- Lifts the turning unit of a soldering robot by 100 mm at 400 mm/s. Slide and tool weigh 51 N; the belt pulls up to 125 N and a brake holds 136 N.
- Datum: centre line of the belt's pulleys, level with the belt clamp's middle, on the guide blocks' top plane; u up, v left.
- Two blocks on one rail: M4 threads at u ±33, v 15.5 and 41.5.
- Belt clamp, 24 long, 2 proud of the datum plane: M3 threads at u ±8, v 4.
- Bearing housing in front: M4 screws at u -50 and 16, v 9 and 48; two 4 mm dowels, which should also rest against the blocks' left sides, at v 45.5, u -45 to -21 and 21 to 45.
- Balance spring's peg, behind: M4 at u -47, v -34.5.
- Optical switch, in front: M3 at u 55.5, v 53 and 59.
- Room: u -64 to 83, v -53 to 64.3.
- Yearly need: 300.

All its neighbours lie on two parallel planes, so a flat plate does: 123 x 104 x 8 mm, milled from 6061 and anodised. It fills the width because the switch sits at one edge and the spring at the other, and it keeps 1.8 mm from the wall on the switch's side.

At 8 mm the housing's M4 screws get two diameters of thread, and the block screws still have 3.6 mm under their sunk heads. A groove across the back, 24.1 wide and 2 deep, seats the belt clamp, so the belt's pull and the brake's 136 N go into its flanks and not through two M3 screws.

The dowels are pressed right through at u ±24, v 47.5. Behind, they lie against the guide blocks and set the plate parallel to the rail; in front, they locate the housing. The same two holes therefore tie the turning axis to the travel.

CAD program (OpenSCAD, mm):

```openscad
// Z slide.

$fn = 96;
eps = 0.01;

CLEAR_3 = 3.4;
CLEAR_4 = 4.5;
CBORE_3 = [6.5, 3.2];  // diameter, depth
CBORE_4 = [8, 4.4];
DOWEL_FIT = 0.02;
CARRIAGE_T = 8;
RAIL_Y = 28.5;
BLOCK_W = 34;
BLOCK_HOLES = 26;
BLOCK_X = 33;
CLAMP_L = 24;
CLAMP_SINK = 2;
CLAMP_SCREWS = [[-8, 4], [8, 4]];
FLAG_T = 1;
SWITCH_HOLES = [7.5, 13.5];
SHAFT_X = -23;
SLIDE_Z = 562;
SLIDE_X = [-57, 47];
SLIDE_ENDS = [-57, 66];
SLIDE_DOWELS = [for (x = [-24, 24]) [x, RAIL_Y + BLOCK_W / 2 + 2]];  // they lie against the guide blocks, and enter the R housing
HOUSING_Z = [505, 595];
HOUSING_BOLTS = [for (x = [-19.5, 19.5], z = [512, 578]) [x, z]];
R_COLLAR = 5;
R_PULLEY_H = 17;
R_PULLEY_Z = HOUSING_Z[1] + R_COLLAR;
R_FLAG_Z = R_PULLEY_Z + R_PULLEY_H;
R_SWITCH_X = SHAFT_X - 17;
SPRING_X = 40;
SPRING_Z = [515, 765];

block_spots = [for (x = [-BLOCK_X, BLOCK_X], side = [-1, 1]) [x, RAIL_Y + side * BLOCK_HOLES / 2]];

// A place on the head, in the Z slide's own frame.
function on_slide(x, z) = [z - SLIDE_Z, SHAFT_X + RAIL_Y - x];

// Holes through the plate. At a screw's own diameter they are tapped.
module holes(spots, d) {
    for (at = spots)
        translate([at[0], at[1], -eps])
            cylinder(d = d, h = CARRIAGE_T + 2 * eps);
}

module counterbored(spots, clear, cbore) {
    holes(spots, clear);
    for (at = spots)
        translate([at[0], at[1], CARRIAGE_T - cbore[1]])
            cylinder(d = cbore[0], h = cbore[1] + eps);
}

// Reamed holes for pressed dowels.
module dowelled(spots, d) {
    holes(spots, d - DOWEL_FIT);
}

// In a carriage whose underside is z = 0: the blocks' screws, and the belt clamp's groove and screws.
module carriage_holes() {
    counterbored(block_spots, CLEAR_4, CBORE_4);
    counterbored(CLAMP_SCREWS, CLEAR_3, CBORE_3);
    translate([-(CLAMP_L + 0.1) / 2, -100, -eps])
        cube([CLAMP_L + 0.1, 200, CLAMP_SINK + eps]);
}

module slide() {
    difference() {
        translate([SLIDE_ENDS[0], on_slide(SLIDE_X[1], 0)[1], 0])
            cube([SLIDE_ENDS[1] - SLIDE_ENDS[0], SLIDE_X[1] - SLIDE_X[0], CARRIAGE_T]);
        carriage_holes();
        holes([for (b = HOUSING_BOLTS) on_slide(SHAFT_X + b[0], b[1])], 4);
        holes([on_slide(SPRING_X, SPRING_Z[0])], 4);
        holes([for (x = SWITCH_HOLES) on_slide(R_SWITCH_X - x, R_FLAG_Z + FLAG_T / 2)], 3);
        dowelled(SLIDE_DOWELS, 4);
    }
}

slide();
```
